When the drone is packed, its front arms lie along the frame's side beams. Please design the piece that holds each one there. It must take the arm with a push and let it go with a pull, by hand.

Take the arm's axis as datum. The arm is a round tube of 49.9 mm. At your piece its axis runs 103 mm out from the beam's flat face and diverges from it by 5 degrees. The beam offers two tapped M4 holes, 50.5 and 76.4 mm above the axis, measured square to the tube.

The hinge carries the arm's weight. A hand that leans on the rotors, 713 mm from the hinge, works on your piece at 153 mm, so with 4.7 times its force. Expect dust, fertiliser and sun. We need 100,000 a year.

The tube must snap in and out for years, so I want a material that bends rather than cracks: hard TPU, about Shore 64 D, injection-moulded.

The jaws form a ring about 4.5 mm thick round a bore of 50.9 mm. Their mouth is 47 mm wide, so each jaw springs about 1.5 mm to pass the 49.9 mm tube. Flared lips lead it in. Over the 22 mm width the tube's 5 degree slant amounts to 1.9 mm, more than the 1 mm of play in the bore. So the bore is set 0.5 mm toward the beam, and where the tube lies farthest out it leans into the open mouth. The jaws then give only about 0.1 mm.

The tube lies well below the screws, so a sloping arm joins foot and jaws. It is cored from one side to a 4.5 mm web, with a foot of the same thickness, which keeps the walls even and lets the mould open along the tube. The two screw holes are drilled afterwards, because they lie across that direction.

CAD program (CadQuery, mm):

```python
"""Front clip."""

import math
import cadquery as cq


def sin(angle):
    return math.sin(math.radians(angle))


def cos(angle):
    return math.cos(math.radians(angle))


def tan(angle):
    return math.tan(math.radians(angle))


CLEAR = {3: 3.4, 4: 4.5, 5: 5.5, 6: 6.6}
FRAME_PITCH, FRAME_X, FRAME_Z = 10, -3, 554
FRAME = cq.Location((FRAME_X, 0, FRAME_Z), (0, 1, 0), -FRAME_PITCH)
FRAME_HALF, FORK_U = 174.5, 284
HINGE_LEAN, ARM_SWEEP, FOLD = 8, 35, 120
PIVOT_OUT = 76
PIVOT_OFFSET = 14
TUBE_D = 49.9
ARM_RISE = -4
CLIP_AT, CLIP_W, CLIP_SCREWS = 153, 22, (14, -10)


def outline(corners, z, inset=0):
    """A wire at height z through corners (x, y) or (x, y, radius), drawn in by inset."""
    spots = [cq.Vector(*c[:2]) for c in corners]
    hand = math.copysign(1, sum(a.cross(b).z for a, b in zip(spots, spots[1:] + spots[:1])))
    runs = []
    for k, corner in enumerate(corners):
        come = (spots[k] - spots[k - 1]).normalized()
        go = (spots[(k + 1) % len(spots)] - spots[k]).normalized()
        spot = spots[k] + cq.Vector(0, 0, hand).cross(come + go) * (inset / (1 + come.dot(go)))
        if len(corner) > 2:
            radius = max(corner[2] - inset * math.copysign(1, hand * come.cross(go).z), 0.3)
            half = come.getAngle(go) / 2
            runs.append([
                spot - come * (radius * math.tan(half)),
                spot + (go - come).normalized() * (radius * (1 / math.cos(half) - 1)),
                spot + go * (radius * math.tan(half)),
            ])
        else:
            runs.append([spot])
    edges = []
    for run, following in zip(runs, runs[1:] + runs[:1]):
        if len(run) > 1:
            edges.append(cq.Edge.makeThreePointArc(*run))
        edges.append(cq.Edge.makeLine(run[-1], following[0]))
    return cq.Wire.assembleEdges(edges).translate(cq.Vector(0, 0, z))


def pad(corners, start, end, draft):
    """A block between two heights; draft narrows it toward the end."""
    foot = outline(corners, start)
    top = outline(corners, end, (end - start) * tan(draft))
    return cq.Workplane(obj=cq.Solid.makeLoft([foot, top], True))


def post(d, start, end, x, draft):
    """A round boss or hole; draft narrows it toward the end."""
    height = end - start
    return cq.Workplane(
        obj=cq.Solid.makeCone(d / 2, d / 2 - height * tan(draft), height, cq.Vector(x, 0, start), cq.Vector(0, 0, 1))
    )


def facing(origin, z, x):
    return cq.Location(cq.Plane(origin=origin, xDir=x, normal=z))


def spot(place, *xyz):
    return cq.Vector(*(place * cq.Location(xyz)).toTuple()[0])


def way(place, *xyz):
    return spot(place, *xyz) - spot(place, 0, 0, 0)


# The fork of the arm's hinge, on the beam: z outward, x toward the beam's near end
fork = facing(
    spot(FRAME, -FORK_U, FRAME_HALF, 0).toTuple(),
    (0, 1, 0),
    (-cos(HINGE_LEAN), 0, sin(HINGE_LEAN)),
)
hinge = fork * facing((0, 0, PIVOT_OUT), (0, -1, 0), (sin(ARM_SWEEP), 0, cos(ARM_SWEEP)))
folded = (
    hinge
    * cq.Location((0, 0, 0), (0, 0, 1), FOLD)
    * cq.Location((0, -PIVOT_OFFSET, 0), (0, 1, 0), ARM_RISE)
    * cq.Location((0, 0, 0), (1, 0, 0), 180)
)

# The clip on the side beam, level with the folded tube: x outward, y up; and how far out that tube lies
centre, along = spot(folded, CLIP_AT, 0, 0), way(folded, 1, 0, 0)
clip_at = facing((centre.x, FRAME_HALF, centre.z), (along.x, 0, along.z), (0, 1, 0))
out = abs(centre.y) - FRAME_HALF

# Heights of the clip's screws over the folded tube
on_frame = FRAME.inverse * clip_at
screws = [(w - spot(on_frame, 0, 0, 0).z) / way(on_frame, 0, 1, 0).z for w in CLIP_SCREWS]

# The clip seen along the folded tube: its foot on the side beam, and jaws that close a little round the tube
low, high = min(screws) - 10, max(screws) + 10
jaws = [
    (out - 12, -37, 14),
    (out + 24, -35, 3),
    (out + 24, -28, 2),
    (out + 10, -23.5),
    (out, 0),
    (out + 10, 23.5),
    (out + 24, 28, 2),
    (out + 24, 35, 3),
    (out - 12, 37, 14),
]
clip_outline = [
    (0, high),
    (0, low),
    (out - 44, 2, 10),
    (out - 38, -20, 14),
    *jaws,
    (out - 40, 42, 20),
    (9, high, 3),
]

drilled = True

base = -CLIP_W / 2

# all but web, foot and jaws is cored out
core = (
    pad([(4.5, -150), (out - 8, -150), (out - 8, 150), (4.5, 150)], base + 4.5, CLIP_W, -0.5)
    .union(
        cq.Workplane("XY", origin=(out + 30, 0, base + 4.5))
        .rect(100, 200)
        .extrude(CLIP_W - base - 4.5)
    )
    .cut(post(TUBE_D + 10, base, CLIP_W, out, 0.5))
)

clip = (
    pad(clip_outline, base, -base, 0.5)
    .cut(core)
    .cut(post(TUBE_D + 1, base, CLIP_W, out + 0.45 + base * tan(90 + ARM_SWEEP - FOLD), -0.5))
)
if drilled:
    clip = clip.cut(
        cq.Workplane("YZ", origin=(-1, 0, 0))
        .pushPoints([(y, 0) for y in screws])
        .circle(CLEAR[4] / 2)
        .extrude(1 + 5)
    )

result = clip
```
